A drone's rescue parachute is pushed out of a tube by compressed air. This part separates air and parachute, and is thrown out with it.

- Tube: aluminium, 68 mm bore, 1 mm wall.
- At rest it stands on the breech's rim. From there, 11 mm toward the muzzle, the tube has three 4.2 mm holes, 120 degrees apart.
- Three nylon M4 x 6 screws enter there and hold it until they shear, at 3.6 bar, or 5 bar when cold.
- Seal: O-ring 63 x 2.5 mm, put in with silicone grease. The piston goes in from the breech, and its seal must not cross the holes.
- The parachute bag needs as much room as possible, and nothing sharp may touch it.
- Once thrown out, the part stays tied to the bag, so that it does not fall on its own.
- It may wait for months and must then slide at once, from -10 to 40 °C.
- 60 a year.

It must never stick, so it is acetal, which slides on aluminium without grease and does not corrode. Turned from rod, it is 67.4 mm across and 16 mm long. Acetal swells more than the tube, by about 0.1 mm over 20 degrees, and the 0.6 mm clearance covers that.

The O-ring groove lies 4 mm from the pressure face, behind the screws, so the seal reaches its place without crossing a hole. Its root is 63.9 mm across, which squeezes the ring by 0.45 mm in the 68 mm bore. Dry rubber would cling to the tube after months, hence its grease.

The muzzle side is hollowed to a cup 57 mm across, which gives the space back to the parachute. At 5 bar the 3 mm floor sees 34 MPa if the wall holds its edge rigid, and up to 57 MPa if it doesn't. Acetal bears about 65, so this is to be tested.

The cup's wall is 5.2 mm thick and tapped M4 in three places, 11 mm from the pressure face. A 6 mm screw through the 1 mm tube enters 5 mm at most, so no tip reaches the bag. But the bag touches the cup's inner rim and the inner ends of the threads, and square edges there could cut it. So the rim has a 1 mm radius, and the threads' ends are broken by 0.3 mm.

With nothing to tie the bag to, the piston's 32 g would fall loose. So it has a 1.5 mm hole through the cup's wall, midway between two screws and 11 mm from the pressure face, its inner edge broken too. A counterbore outside, 5 mm across and 3 mm deep, keeps the knot of a 1 mm cord clear of the tube. The cord is knotted in before the piston enters the tube, and is long enough to be tied to the bag outside the muzzle.

The model, in CadQuery:

```python
"""Launcher piston."""

import cadquery as cq

LAUNCHER_D = 70
LAUNCHER_BORE = LAUNCHER_D - 2
LAUNCHER_WALL = 3
PLUNGER_D = LAUNCHER_BORE - 0.6
CUP_D = 57
PISTON_L = 16
SEAL_GROOVE = (63.9, 3.15)
SEAL_Z = 4
SHEAR_ANGLES = (90, 210, 330)
SHEAR_Z = 11
RIM_R, EDGE_BREAK = 1, 0.3  # where the parachute's bag touches
CORD_HOLE, CORD_KNOT, CORD_ANGLE = 1.5, (5, 3), 270  # for the cord to the bag; its knot's counterbore: diameter and depth
CHAMFER = 0.5


def seal_groove(z):
    r, root, half = PLUNGER_D / 2, SEAL_GROOVE[0] / 2, SEAL_GROOVE[1] / 2
    return [(r, z - half), (root, z - half), (root, z + half), (r, z + half)]


def drill(d, depth, angle):
    """A radial hole's cutter, from the outside inwards."""
    return (
        cq.Workplane("YZ", origin=(PLUNGER_D / 2, 0, SHEAR_Z))
        .circle(d / 2)
        .extrude(-depth)
        .rotate((0, 0, 0), (0, 0, 1), angle)
    )


def make_launcher_piston():
    r, cup = PLUNGER_D / 2, CUP_D / 2
    piston = (
        cq.Workplane("XZ")
        .polyline([
            (0, 0),
            (r - CHAMFER, 0),
            (r, CHAMFER),
            *seal_groove(SEAL_Z),
            (r, PISTON_L - CHAMFER),
            (r - CHAMFER, PISTON_L),
            (cup, PISTON_L),
            (cup, LAUNCHER_WALL),
            (0, LAUNCHER_WALL),
        ])
        .close()
        .revolve(360, (0, 0, 0), (0, 1, 0))
        .faces(">Z")
        .edges(cq.selectors.RadiusNthSelector(0))
        .fillet(RIM_R)
    )
    for angle in SHEAR_ANGLES:
        piston = piston.cut(drill(4, 8, angle))
    for d, depth in (CORD_KNOT, (CORD_HOLE, 8)):
        piston = piston.cut(drill(d, depth, CORD_ANGLE))
    for d, angle in [*[(4, a) for a in SHEAR_ANGLES], (CORD_HOLE, CORD_ANGLE)]:  # break the holes' inner ends
        cone = cq.Solid.makeCone(
            d / 2 + 2 * EDGE_BREAK,
            d / 2,
            2 * EDGE_BREAK,
            pnt=cq.Vector(cup - EDGE_BREAK, 0, SHEAR_Z),
            dir=cq.Vector(1, 0, 0),
        )
        piston = piston.cut(cq.Workplane(obj=cone).rotate((0, 0, 0), (0, 0, 1), angle))
    return piston


result = make_launcher_piston()
```
